- Carries one motor on top of a quadcopter's arm; 1,200 a year.
- Datum: motor axis, plate's underside; x points outboard.
- Arm below: 23 wide, ending at x = +26. Upright M3 screws clamp it at x = -37 (from above) and x = +20 (from below, into a nut on this plate).
- Motor above: four M4 screws from below on a 30 circle, at 45° to the arm. A 9 mm washer and its screw under the shaft must be reachable from below.
- Side plates, 2 thick, stand against the arm's sides. They take tabs 7 long at x = -35.5 and +33.5, and their top edges meet the underside between x = -27 and +27.
- Three leads, side by side over 11 mm, turn down just past x = +29.
- Loads: 79 N thrust, 1.65 N m torque; a hard landing lifts the side plates with 174 N.

Thrust lifts the motor between two clamping screws, so the plate is a short beam. In 4 mm phenolic laminate, 79 N bends it to 17 MPa at the middle, where a 10 mm hole gives access to the shaft's washer and screw. If a hard landing comes in wholly at the outer tabs, 13.5 beyond the screw, the section there reaches 47 MPa, about half the laminate's strength.

The M4 heads would foul the arm and the side plates, so they are countersunk from below. They reach 15.1 from the centreline, and the seat widens to 33 to hold them. Elsewhere the plate is as wide as the arm.

At x = +20 a 4.2 hole takes a knurled press-in nut; the inboard screw is countersunk on top. A 15 wide notch, open outboard from x = 28, lets the leads down. The tabs have rounded corners and relieved roots. The plate is routed underside up, then turned over for the inboard countersink.

CAD program (CadQuery, mm):

```python
"""Motor plate."""

from math import cos, radians, sin
import cadquery as cq

M3_HOLE = 3.2
M4_HOLE = 4.3
PRESS_NUT_HOLE = 4.2
M3_SINK_D, M4_SINK_D = 6.8, 9  # ISO 10642
TAB_CORNER = 0.8
RELIEF_R, RELIEF_IN = 1.0, 0.6  # corner reliefs of tabs and slots
ARM_ANGLES = (45, 135, 225, 315)  # of the aircraft's four arms; here they place the motor's four screws, measured from x
MOTOR_R = 325
TUBE = 23
INNER_BOLT = MOTOR_R - 37
OUTER_BOLT = MOTOR_R + 20  # under the bell, so that the motor stands between two clamps
SIDE_T = 2
MOTOR_PLATE_T = 4
MOTOR_TABS, MOTOR_TAB_L = (-35.5, 33.5), 7
MOUNT_FROM = -41.5
MOTOR_PLATE_TO = 37
SEAT_HALF_L, SEAT_HALF_W = 13, 16.5
SEAT_HOLE_D, LEAD_NOTCH_FROM, LEAD_NOTCH_W = 10, 28, 15
BOLT_CIRCLE = 30  # four M4
MOTOR_HOLES = [(BOLT_CIRCLE / 2 * cos(radians(a)), BOLT_CIRCLE / 2 * sin(radians(a))) for a in ARM_ANGLES]


def both_sides(half):
    return [*half, *[(-x, y) for x, y in reversed(half)]]


def tab_roots(tabs, length, edge):
    """Centres of the reliefs beside tabs that stand on both long edges of a plate."""
    return [(x + end * (length / 2 + RELIEF_IN), side * (edge + RELIEF_IN)) for x in tabs for end in (1, -1) for side in (1, -1)]


flare = SEAT_HALF_W - TUBE / 2
seat = (
    cq.Workplane("XY")
    .polyline(both_sides([(SEAT_HALF_L, -SEAT_HALF_W), (SEAT_HALF_L + flare, -TUBE / 2), (SEAT_HALF_L + flare, TUBE / 2), (SEAT_HALF_L, SEAT_HALF_W)]))
    .close()
    .extrude(MOTOR_PLATE_T)
    .edges("|Z")
    .edges(">Y or <Y")
    .fillet(2)
)
tabs = (
    cq.Workplane("XY")
    .pushPoints([(x, 0) for x in MOTOR_TABS])
    .rect(MOTOR_TAB_L, TUBE + 2 * SIDE_T)
    .extrude(MOTOR_PLATE_T)
    .edges("|Z")
    .fillet(TAB_CORNER)
)
reliefs = (
    cq.Workplane("XY")
    .pushPoints([p for p in tab_roots(MOTOR_TABS, MOTOR_TAB_L, TUBE / 2) if p[0] < MOTOR_PLATE_TO])
    .circle(RELIEF_R)
    .extrude(MOTOR_PLATE_T)
)
lead_notch = (
    cq.Workplane("XY", origin=(LEAD_NOTCH_FROM, 0, 0))
    .box(MOTOR_PLATE_TO, LEAD_NOTCH_W, MOTOR_PLATE_T, centered=(False, True, False))
    .edges("|Z")
    .fillet(3)
)

top = cq.Workplane("XY", origin=(0, 0, MOTOR_PLATE_T))
bottom = cq.Workplane("XY").workplane(invert=True)

plate = (
    cq.Workplane("XY", origin=(MOUNT_FROM, 0, 0))
    .box(MOTOR_PLATE_TO - MOUNT_FROM, TUBE, MOTOR_PLATE_T, centered=(False, True, False))
    .union(seat)
    .union(tabs)
    .cut(reliefs)
    .cut(lead_notch)
    .copyWorkplane(top)
    .pushPoints([(0, 0)])
    .hole(SEAT_HOLE_D)
    .copyWorkplane(top)
    .pushPoints([(OUTER_BOLT - MOTOR_R, 0)])
    .hole(PRESS_NUT_HOLE)
    .copyWorkplane(top)
    .pushPoints([(INNER_BOLT - MOTOR_R, 0)])
    .cskHole(M3_HOLE, M3_SINK_D, 90)
    .copyWorkplane(bottom)
    .pushPoints(MOTOR_HOLES)
    .cskHole(M4_HOLE, M4_SINK_D, 90)
)

result = plate
```
